- Keeps the lower edge of a stiff torso wing from pressing into a child's side.
- The wing is a 3.2 mm wall, hollow toward the child with a radius of 98.4 mm. Datum: its lower edge, z = 0, and the middle of the padded arc.
- Two pads, 3 mm thick, already stand above z = 8. Together they span 31 degrees of the arc, centred on the same middle.
- Load: body contact while walking and sitting; sweat.
- Ten a year.

A hard edge needs cover on its inside and just below it. A plain strip of soft foam does that: cut flat, then bent into the hollow and glued.

It is 14 mm high. Set against the pads above, it covers the wall's last 8 mm and hangs 6 mm below the edge, so the child meets foam first. At 6 mm it is twice as thick as the pads above, because the edge presses harder than the face. The 31 degrees take up 53 mm of the hollow; a length of 70 mm runs about 9 mm past them at each end.

The part in build123d (millimetres):

```python
"""Edge pad. Here z = 0 is its underside, 6 mm below the wing's lower edge.
The origin lies on the axis of the wing's hollow, and +x points to the middle of the padded arc."""

from functools import cache
from math import cos, degrees, radians, sin
from build123d import *

WING_T = 3.2
WING_ARC = (3, -66, 100)  # centre and radius of its long curve
EDGE_PAD = (70, 6, 14)


def polar(r, angle, at=(0, 0)):
    return at[0] + r * cos(radians(angle)), at[1] + r * sin(radians(angle))


def arc_band(centre, r, thickness, a0, a1):
    with BuildSketch() as strip:
        with BuildLine():
            for radius in (r - thickness / 2, r + thickness / 2):
                ThreePointArc(*(polar(radius, a, centre) for a in (a0, (a0 + a1) / 2, a1)))
            for a in (a0, a1):
                Line(polar(r - thickness / 2, a, centre), polar(r + thickness / 2, a, centre))
        make_face()
    return strip.sketch


def curved_pad(r, width, thickness, height):
    """A flat pad stuck into a hollow of radius r; its middle lies on +x."""
    half = degrees(width / 2 / (r - thickness / 2))
    with BuildPart() as pad:
        extrude(arc_band((0, 0), r - thickness / 2, thickness, -half, half), height, dir=(0, 0, 1))
    return pad.part


@cache
def make_edge_pad():
    return curved_pad(WING_ARC[2] - WING_T / 2, *EDGE_PAD)


result = make_edge_pad()
```
